Staff pull a worn side brush off a floor robot by hand, without tools and with the robot standing on the floor, and this is the brush's body, 4,000 a year for new machines. It sits on a 6 mm steel motor shaft that points down, with a flat 5.5 mm from the opposite side over its last 15 mm and its tip 22 mm above the floor; a fixed seal ends 39 mm above the floor. The hub carries three bristle tufts in 5 mm ferrules that sweep a radius of 85 mm, turns at 130 rpm with 0.4 N m and up to 1 N m in a jam, and must pass over 10 mm sills.

A screw or clip would need a tool or a good view, so a magnet holds the brush. It is 8 mm across and sits in a pocket right under the shaft's steel tip, while a D-shaped socket takes the torque. The socket is 14 mm deep and has 0.2 mm of clearance at its mouth but only 0.07 at the bottom: easy to find, yet steady when seated.

The rim of the magnet's pocket is 18 mm above the floor, and the ferrules end 16 mm above it. That clears a 10 mm sill and leaves the 14 mm that the hub must drop to come off.

Three sockets at a radius of 14 mm hold the glued ferrules. They hang inside a thin cap, 48 mm across, with a 2.5 mm top and a skirt around them. Moulding in glass-filled nylon forms the D, the sockets and the pocket in one shot, with no machining.

The part in CadQuery (millimetres):

```python
"""Brush hub. z = 0 is its top, 36 mm above the floor, and z points up; the motor shaft's axis is the z axis."""

import math
import cadquery as cq

INNER_WALL = 2.5
DRAFT = 1
TUFTS = 3
TUFT_R, SOCKET_DEPTH = 14, 14


def pegs(z, d, length, draft):
    """Round pegs, one per tuft, that stand at height z and widen by the draft."""
    cone = cq.Solid.makeCone(d / 2, d / 2 + length * math.tan(math.radians(draft)), length)
    return (
        cq.Workplane("XY", origin=(0, 0, z))
        .polarArray(TUFT_R, 0, 360, TUFTS)
        .eachpoint(lambda loc: cone.moved(loc), True)
    )


def d_shaft(workplane, play=0):
    """The section of the gearmotor's 6 mm shaft with its flat."""
    r, flat = 3 + play, 2.5 + play
    v = math.sqrt(r * r - flat * flat)
    return workplane.moveTo(flat, v).threePointArc((-r, 0), (flat, -v)).close()


def make_brush_hub():
    hub = (
        cq.Workplane("XZ")
        .polyline([
            (0, 0),
            (22.5, 0),
            (24, -SOCKET_DEPTH),
            (22, -SOCKET_DEPTH),
            (20.7, -INNER_WALL),
            (5.9, -INNER_WALL),
            (5.7, -SOCKET_DEPTH - 4),
            (0, -SOCKET_DEPTH - 4),
        ])
        .close()
        .revolve(360, (0, 0), (0, 1))
    )
    # the corner between the top wall and the skirt, then the outer rim
    hub = hub.edges(cq.selectors.RadiusNthSelector(2)).fillet(0.6)
    hub = hub.edges(">Z").fillet(3)

    hub = hub.union(pegs(-SOCKET_DEPTH, 8.6, SOCKET_DEPTH - 1, DRAFT))
    hub = hub.cut(pegs(-SOCKET_DEPTH, 5.35, SOCKET_DEPTH - INNER_WALL, -0.5))

    bore = d_shaft(cq.Workplane("XY", origin=(0, 0, -SOCKET_DEPTH)), 0.07)
    bore = d_shaft(bore.workplane(offset=SOCKET_DEPTH), 0.2).loft()
    hub = hub.cut(bore)

    recess = cq.Workplane("XY", origin=(0, 0, -SOCKET_DEPTH - 4)).circle(8.2 / 2).extrude(4)
    return hub.cut(recess)


result = make_brush_hub()
```
